Inside the torso of a breathing animal figure, the ribs of both flanks hang from hinges near the spine. Two identical supports, 240 mm apart along the body, carry those hinges. With 20 figures a year that makes 40.

Measure from the middle of the top of the cross tube on which the support is welded. The tube is 30 mm square and runs across the body. The hinge axes run lengthwise, 45 mm to each side and 140 mm up. Each turns in a flanged sintered bush, 12 mm outside, pressed in. Both supports must line up, or the hinges bind.

A 12 mm strut, cut to suit, will be welded upright on the middle of the top. It brings down 500 N when somebody leans on the animal's back. The breathing drive adds up to 140 N at each hinge.

Everything that this part meets lies in one upright plane, so a flat plate does the job: 5 mm S355, laser-cut, welded along its foot.

It is a trapezium, 160 mm wide at the foot and 122 mm at the top, 156 mm high. The top stands 16 mm above the hinge axes, which leaves 10 mm of steel over each bush.

A window takes out about half the plate's weight and leaves two legs, 20 to 22 mm wide, and a top bar 36 mm deep. The strut bends that bar with 500 x 86 / 4 = 10.8 N m, or 10 MPa.

Welding pulls a thin plate out of line. The bush seats are therefore reamed after welding, through both supports in one pass, so that each pair of bushes shares an axis. The laser cuts these holes at 11 mm. At 12 mm the reamer would find no steel to cut, and a seat that has moved would stay out of line. After welding, each pair is bored in line to 11.8 mm, which trues a seat that has moved by up to 0.4 mm, and then reamed to 12 H7.

CAD program (build123d, mm):

```python
"""Flank upright, drawn lying flat: x runs across the body, and y is the height above the floor. The middle of the cross tube's top is at (0, 865, 2.5)."""

from build123d import *

TUBE = 30
RAIL_Z = 850
RAIL_TOP = RAIL_Z + TUBE / 2
MEDIUM = 5
FLANK_X = 45
FLANK_Z = 1005
FLANK_BUSH = (8, 12, 8, 16, 2)
SEAT_ALLOWANCE = 1  # on the diameter of the bush seats, for boring and reaming in line after welding
UPRIGHT_TOP = FLANK_Z + 16


def rounded(corners, radius):
    with BuildSketch() as shape:
        Polygon(*corners, align=None)
        fillet(shape.vertices(), radius)
    return shape.sketch


with BuildPart() as plate:
    with BuildSketch():
        add(rounded([(-80, RAIL_TOP), (80, RAIL_TOP), (FLANK_X + 16, UPRIGHT_TOP), (-FLANK_X - 16, UPRIGHT_TOP)], 4))
        add(rounded([(-58, RAIL_TOP + 16), (58, RAIL_TOP + 16), (FLANK_X - 2, FLANK_Z - 20), (2 - FLANK_X, FLANK_Z - 20)], 10), mode=Mode.SUBTRACT)
    extrude(amount=MEDIUM)
    with Locations((FLANK_X, FLANK_Z), (-FLANK_X, FLANK_Z)):
        Hole((FLANK_BUSH[1] - SEAT_ALLOWANCE) / 2)  # seats of the bushes, finished to 12 H7 after welding

result = plate.part
```
